In a robot's magnet dispenser, a turning disc pushes three loose 10 mm cube magnets, 5 g each, round a fixed floor until each drops through a hole. The hole's centre is 49 mm from the axis, and it spans 9.3 degrees to each side. The disc runs 0.8 mm above the floor, which is 135 mm across. A servo turns it 90 degrees each way from centre; at centre no magnet may be near the hole, and each must drop at its own angle. The drive comes through a glued hub under the disc, 52 mm across and 5 mm thick, with a rounded lug 8 mm wide reaching out to a 32 mm radius. With the servo centred, the hole lies 147 degrees anticlockwise from the hub's lug, seen from above. The disc hangs on the servo's shaft, so it should be light. 300 a year.

The magnets rest on the floor and the disc only pushes them, so strength hardly matters and weight on the servo does. I rout it from 10 mm white foam board, in one set-up with the underside up.

Each pocket is 11.5 mm square, which leaves 0.75 mm round a magnet so that it falls freely. The corners have a 1.5 mm radius, as a 3 mm cutter leaves them, and a square magnet clears them when centred.

The pockets are centred on the hole's 49 mm radius, at 99, 166 and 233 degrees from the lug. With the hole at 147 degrees they line up at turns of 48, −19 and −86 degrees, all within the servo's range. At centre the nearest pocket is 19 degrees away. Half a pocket and half the hole take 16 degrees together, so solid floor remains between them.

The hub's recess is 5 mm deep and 0.1 mm larger all round for glue. Its lug pocket sets the disc's angle.

The part in OpenSCAD (millimetres):

```openscad
// Pocket disc.

$fn = 192;

DISC_D = 135;
DISC_T = 10;

// glued into the foam's underside and clocked by its lug
DISC_HUB_D = 52;
DISC_HUB_T = 5;
DISC_HUB_LUG = [12, 8];
GLUE_GAP = 0.1;

POCKET = 11.5;
POCKET_CORNER = 1.5;
POCKET_R = 49;
POCKET_STEP = 67;
POCKET_ANGLES = [for (k = [-1, 0, 1]) 166 + k * POCKET_STEP];  // with the servo at its centre: the nearest pocket is 19 degrees from the hole

eps = 0.01;

module slot(length, width) {
    hull()
        for (side = [-1, 1])
            translate([side * (length - width) / 2, 0])
                circle(d = width);
}

module disc_hub_outline(play = 0) {
    circle(r = DISC_HUB_D / 2 + play);
    translate([DISC_HUB_D / 2, 0])
        slot(DISC_HUB_LUG[0] + 2 * play, DISC_HUB_LUG[1] + 2 * play);
}

module pocket_outline() {
    offset(r = POCKET_CORNER)
        square(POCKET - 2 * POCKET_CORNER, center = true);
}

module disc() {
    difference() {
        linear_extrude(height = DISC_T)
            difference() {
                circle(d = DISC_D);
                for (a = POCKET_ANGLES)
                    rotate(a)
                        translate([POCKET_R, 0])
                            pocket_outline();
            }
        translate([0, 0, -eps])
            linear_extrude(height = DISC_HUB_T + eps)
                disc_hub_outline(GLUE_GAP);
    }
}

disc();
```
